This part carries the rider's load from the right pedal to the spindle and chainrings. Datum: spindle axis, x along the arm, z toward the frame.
- Spindle: square, 12.65 mm across flats at its tip, 2° per face. The tip ends at z = -2.5 after the M8 crank bolt draws the crank up 1.5 mm. An M22 x 1 puller enters from z = -18.
- Pedal: 9/16 x 20 TPI, right-hand, at x = 175; its 18 mm shoulder seats at z = -33.3.
- Chainring carrier: seats on z = 2. Its 8.5 mm deep hole is a polygon through (±15, ±8.5), (0, ±18) and (±11, 0), rounded R4.5, R6 and R8, with a 1.6 mm chamfer at the mouth. Two M6 x 14 screws at x = -18.5 and 20.5 pass 6 mm of it.
- A 1.5 mm cover is moulded round the arm, which is 16 mm deep outside, 18 at the pedal. Its middle runs from z = -10 at x = 17 to -23 at x = 99. The cover's mould shuts on a 15.5 mm circle round the pedal hole, at z = -17.

The foot puts 1,800 N on the pedal, 65 mm outboard of its seat, with the arm level or hanging, and must leave no lasting bend. It works in rain and salt. We need 10,000 a year.

The foot bends and twists the arm, and 315 N·m must leave through the hub, so I make hub, beam and eye one piece: 7075-T6, drop-forged with 3° of draft, heat-treated, milled and anodised.

The cover leaves 13 mm of depth, 15 at the pedal. At x = 80 a hanging arm sees 1,800 N × 78 mm = 141 N·m; the modulus is about 640 mm³, which gives 220 MPa.

The boss follows the carrier's hole but is 0.025 mm larger all round, so the drive has no backlash. An R1.5 blend at its foot fits inside the hole's chamfer. The flange has two ears because the screws lie outside the boss; they are tapped 10 mm deep for 8 mm of screw.

The tapered square is 18 mm long and ends at the bolt's seat, 2.5 mm beyond the spindle's tip, so the wedge is the stop. The broach runs out into the 13 mm deep puller recess. The pedal thread is 16.3 mm long, with a 20 mm seat.

The model, in FreeCAD:

```python
"""Right spine. Its pedal thread is right-handed."""

import FreeCAD as App
import Part
from FreeCAD import Vector
from math import atan2, radians, sin, sqrt, tan

CRANK = 175
WAIST_R = 800
ARM_T, SKIN = 16, 1.5
HUB_FACE, OFFSET, SLOPE = -18, 13, 9  # the outboard face, and its step out to the pedal
SWELL, SWELL_TO = 2, 155  # from its bend the arm deepens toward the pedal's eye
KNEE_X, KNEE_R, BEND_R = 17, 20, 180
HUB_MID = HUB_FACE + ARM_T / 2
PEDAL_MID = HUB_MID - OFFSET
BEND_X = KNEE_X + OFFSET / tan(radians(SLOPE))
PAD_TOP, PEDAL_HOLE = 2, 15.5
SPINE_WIDTHS = [(-2.5, 37.5), (65, 29), (CRANK, 28.5)]  # place along the arm, width before draft
SPINE_T, SPINE_RADII, DRAFT = ARM_T - 2 * SKIN, (3.5, 6.5), 3
ROOT_TOP, ROOT_FROM, ROOT_TO, ROOT_RADII = 0, 14, 30, (12, 40)  # the beam deepens toward the hub
HUB_PARTING = ROOT_TOP - SPINE_RADII[0]
FLANGE_R, EAR_R, EARS = 19, 7.8, (-16, 18.5)  # at the parting line
EAR_DEPTH = 11
FLANGE_BLEND = 2  # where the flange rises from the beam
BOSS_TOP = 13
BOSS_TOP_R = 11
LOBES = [(11, 0, 8), (15, 8.5, 4.5), (0, 18, 6)]  # a quarter of the lobed boss: corner and its radius
LOBE_R, LOBE_GRIP = 17, 0.025  # the boss is so much larger all round than the carrier's hole
LOBE_BLEND = 1.5  # at the boss's foot
SPINDLE, TAPER, TAPER_L = 12.65, 2, 18  # JIS square-taper spindle, across the flats at its tip
STAND_OFF = 4  # from that tip to the crank bolt's seat, before the bolt draws the crank up by 1.5
SQUARE = SPINDLE - 2 * STAND_OFF * tan(radians(TAPER))
SQUARE_R, LEAD_IN = 1.5, 0.3  # clear of the spindle's corners
BOLT_SEAT = BOSS_TOP - TAPER_L
PULLER_D, PULLER_PITCH, PULLER_L, RECESS_R = 22, 1, 11, 14  # M22 x 1 crank puller thread and its rim
PEDAL_D = 14.29
SEAT_R, PEDAL_SEAT = 10, -ARM_T / 2 - SWELL - 0.3  # the pedal's shoulder bears on metal
FOOT_R, LAND = 4, SPINE_T / 2 - 0.5  # blend of the outboard bosses; spot face on which the cover's mould shuts
SPIDER_TOP = 10.5
SCREWS = (-18.5, 20.5)
SCREW_D = 6
SCREW_PITCH = 1
SCREW_TAP, SCREW_DRILL = 10, 12
PEDAL = (CRANK, 0, PEDAL_MID)


def rounding(before, corner, after, radius):
    """Start, middle and end of the arc that rounds a corner between two neighbours."""
    before, corner, after = (Vector(*point[:2]) for point in (before, corner, after))
    back, on = (before - corner).normalize(), (after - corner).normalize()
    half = back.getAngle(on) / 2
    reach = radius / tan(half)
    middle = corner + (back + on).normalize() * (radius / sin(half) - radius)
    return [corner + back * reach, middle, corner + on * reach]


def outline(points):
    """A closed outline through points (x, y, corner radius if any)."""
    corners = []
    for i, (x, y, *radius) in enumerate(points):
        if radius:
            corners.append(rounding(points[i - 1], (x, y), points[(i + 1) % len(points)], radius[0]))
        else:
            corners.append([Vector(x, y)])
    edges = []
    for i, corner in enumerate(corners):
        edges.append(Part.makeLine(corners[i - 1][-1], corner[0]))
        if len(corner) > 1:
            edges.append(Part.Arc(*corner).toShape())
    return Part.Wire(edges)


def upright(points):
    """A face in the xz plane through points (x, z, corner radius if any)."""
    return Part.Face(outline(points)).rotated(Vector(), Vector(1, 0, 0), 90)


def turned(*points):
    """A solid of revolution about z through points (radius, height, corner radius if any)."""
    return upright(points).revolve(Vector(), Vector(0, 0, 1), 360)


def edges_within(shape, box):
    """The edges that lie wholly in this box."""
    return [edge for edge in shape.Edges if box.isInside(edge.BoundBox)]


def plan(widths):
    """A strip through these widths, with round ends."""
    hub, waist, pedal = [(x, width / 2) for x, width in widths]
    upper = [Vector(*hub), *rounding(hub, waist, pedal, WAIST_R), Vector(*pedal)]
    lower = [Vector(p.x, -p.y) for p in reversed(upper)]
    edges = []
    for first, start, middle, end, last in (upper, lower):
        # the round end is tangent to the side that runs into it
        on = (last - end).normalize()
        tip = Vector(last.x + (abs(last.y) + last.y * on.y) / on.x, 0)
        edges += [
            Part.makeLine(first, start),
            Part.Arc(start, middle, end).toShape(),
            Part.makeLine(end, last),
            Part.Arc(last, tip, Vector(last.x, -last.y)).toShape(),
        ]
    return Part.Wire(edges)


def cranked(height):
    """The arm's centre line, raised by this height: corners (x, z, radius)."""
    return [(KNEE_X, HUB_MID + height, KNEE_R), (BEND_X, PEDAL_MID + height, BEND_R)]


def outboard_face(depth):
    """The line that lies this deep outboard of the centre line, and swells toward the pedal."""
    return [*cranked(-depth), (SWELL_TO, PEDAL_MID - depth - SWELL, BEND_R)]


def spine_top():
    """The spine's inboard face: down a ramp from the hub, then along the arm."""
    toe = HUB_MID + SPINE_T / 2 - (ROOT_TO - KNEE_X) * tan(radians(SLOPE))
    return [(ROOT_FROM, ROOT_TOP, ROOT_RADII[0]), (ROOT_TO, toe, ROOT_RADII[1]), cranked(SPINE_T / 2)[1]]


def layer(low, high, reach=60):
    """The room between two lines of corners, which run out level at both ends."""
    under, over = ([(-reach, line[0][1]), *line, (CRANK + reach, line[-1][1])] for line in (low, high))
    return upright(under + over[::-1]).translated(Vector(0, -reach, 0)).extrude(Vector(0, 2 * reach, 0))


def blade(widths, draft, inboard, outboard, radii):
    """A drafted strip between two faces, with both its edges rounded."""
    depth = 40
    top = plan(widths)
    bottom = top.makeOffset2D(-depth * tan(radians(draft)), 2).translated(Vector(0, 0, -depth))
    body = Part.makeLoft([top, bottom], True).translated(Vector(0, 0, PAD_TOP))
    body = body.common(layer(outboard, inboard))
    for (*_, (_, z, _)), radius in zip((inboard, outboard), radii):
        rim = [edge for edge in body.Edges if abs(edge.CenterOfMass.z - z) < 0.1]
        body = body.makeFillet(radius, [max(rim, key=lambda edge: edge.CenterOfMass.x)])
    return body


def flange(z):
    """The eared flange's outline at this height."""
    inset = (z - HUB_PARTING) * tan(radians(DRAFT))
    disc, ear, root = FLANGE_R - inset, EAR_R - inset, 3 + inset
    points = []
    for x, side in ((EARS[1], 1), (EARS[0], -1)):
        root_x = ((disc + root) ** 2 - (ear + root) ** 2 + x**2) / (2 * x)
        root_y = side * sqrt((disc + root) ** 2 - root_x**2)
        roots = []
        for centre in (Vector(root_x, -root_y), Vector(root_x, root_y)):
            to_disc = (Vector() - centre).normalize()
            to_ear = (Vector(x, 0) - centre).normalize()
            middle = (to_disc + to_ear).normalize()
            roots.append([centre + way * root for way in (to_disc, middle, to_ear)])
        points += [*roots[0], Vector(x + side * ear, 0), *roots[1][::-1], Vector(0, side * disc)]
    arcs = [
        Part.Arc(points[i], points[i + 1], points[(i + 2) % len(points)]).toShape()
        for i in range(0, len(points), 2)
    ]
    return Part.Wire(arcs).translated(Vector(0, 0, z))


def spine_body():
    """The beam, the outboard bosses for pedal and puller, and the eared flange."""
    spine = blade(SPINE_WIDTHS, DRAFT, spine_top(), outboard_face(SPINE_T / 2), SPINE_RADII)
    for (x, y, z), rim, face in ((PEDAL, SEAT_R, PEDAL_SEAT), ((0, 0, HUB_MID), RECESS_R, -ARM_T / 2)):
        spine = spine.fuse(Part.makeCone(rim - 0.5, rim + 1.3, 2 - face, Vector(x, y, z + face - 2)))
        foot = App.BoundBox(x - rim - 1, y - rim - 1, z + face, x + rim + 1, y + rim + 1, z)
        spine = spine.makeFillet(FOOT_R, edges_within(spine, foot))
        spine = spine.cut(Part.makeCylinder(rim + 1, 2, Vector(x, y, z + face - 2)))

    spine = spine.fuse(Part.makeLoft([flange(HUB_PARTING), flange(PAD_TOP)], True, True))
    # the ears run down into the beam
    ear = turned((0, 0), (EAR_R, 0), (EAR_R - EAR_DEPTH * tan(radians(DRAFT)), -EAR_DEPTH, 6), (0, -EAR_DEPTH))
    spine = spine.fuse(ear.translated(Vector(EARS[0], 0, HUB_PARTING)))
    ear = Part.makeCylinder(EAR_R, FLANGE_BLEND, Vector(EARS[1], 0, HUB_PARTING - FLANGE_BLEND))
    # its seam is turned into the beam
    spine = spine.fuse(ear.rotated(Vector(EARS[1], 0, 0), Vector(0, 0, 1), 180))
    toe = App.BoundBox(
        EARS[1], -EAR_R - 0.1, HUB_PARTING - FLANGE_BLEND, EARS[1] + EAR_R + 0.1, EAR_R + 0.1, PAD_TOP
    )
    lowest = min(edges_within(spine, toe), key=lambda edge: edge.CenterOfMass.z)
    return spine.makeFillet(FLANGE_BLEND, [lowest])


def square(z, more=0):
    """The tapered hole's outline at this height."""
    side = SQUARE + 2 * (z - BOLT_SEAT) * tan(radians(TAPER)) + 2 * more
    corners = [(x * side / 2, y * side / 2, SQUARE_R + more) for x, y in ((1, 1), (-1, 1), (-1, -1), (1, -1))]
    return outline(corners).translated(Vector(0, 0, z))


def square_taper():
    return Part.makeLoft([square(BOLT_SEAT), square(BOSS_TOP - LEAD_IN), square(BOSS_TOP, LEAD_IN)], True, True)


def spine_bores():
    """Tapered square, puller thread and pedal thread."""
    hub = Vector(0, 0, HUB_FACE)
    return square_taper().multiFuse(
        [
            Part.makeCylinder(PULLER_D / 2, PULLER_L, hub),
            Part.makeCylinder((PULLER_D - PULLER_PITCH) / 2, BOLT_SEAT - HUB_FACE, hub),
            Part.makeCylinder(PEDAL_D / 2, 2 * ARM_T, Vector(*PEDAL) - Vector(0, 0, ARM_T)),
            Part.makeCylinder(PEDAL_HOLE / 2, SKIN, Vector(CRANK, 0, PEDAL_MID + LAND)),
        ]
    )


def lobes(more):
    corners = {(sx * x, sy * y, r) for x, y, r in LOBES for sx in (1, -1) for sy in (1, -1)}
    points = sorted(corners, key=lambda p: atan2(p[1], p[0]))
    return Part.Face(outline(points).makeOffset2D(more)).translated(Vector(0, 0, PAD_TOP))


boss = lobes(LOBE_GRIP).extrude(Vector(0, 0, BOSS_TOP - PAD_TOP))
boss = boss.common(
    turned((0, PAD_TOP), (LOBE_R, PAD_TOP), (LOBE_R, SPIDER_TOP), (BOSS_TOP_R, BOSS_TOP), (0, BOSS_TOP))
)
spine = boss.fuse(spine_body())
boss_foot = App.BoundBox(
    -LOBE_R - 0.1, -LOBE_R - 0.1, PAD_TOP - 0.1, LOBE_R + 0.1, LOBE_R + 0.1, PAD_TOP + 0.1
)
spine = spine.makeFillet(LOBE_BLEND, edges_within(spine, boss_foot)).cut(spine_bores())
for x in SCREWS:
    spine = spine.cut(Part.makeCylinder(SCREW_D / 2, SCREW_TAP, Vector(x, 0, PAD_TOP - SCREW_TAP)))
    spine = spine.cut(
        Part.makeCylinder((SCREW_D - SCREW_PITCH) / 2, SCREW_DRILL, Vector(x, 0, PAD_TOP - SCREW_DRILL))
    )

result = spine
Part.show(result)
```
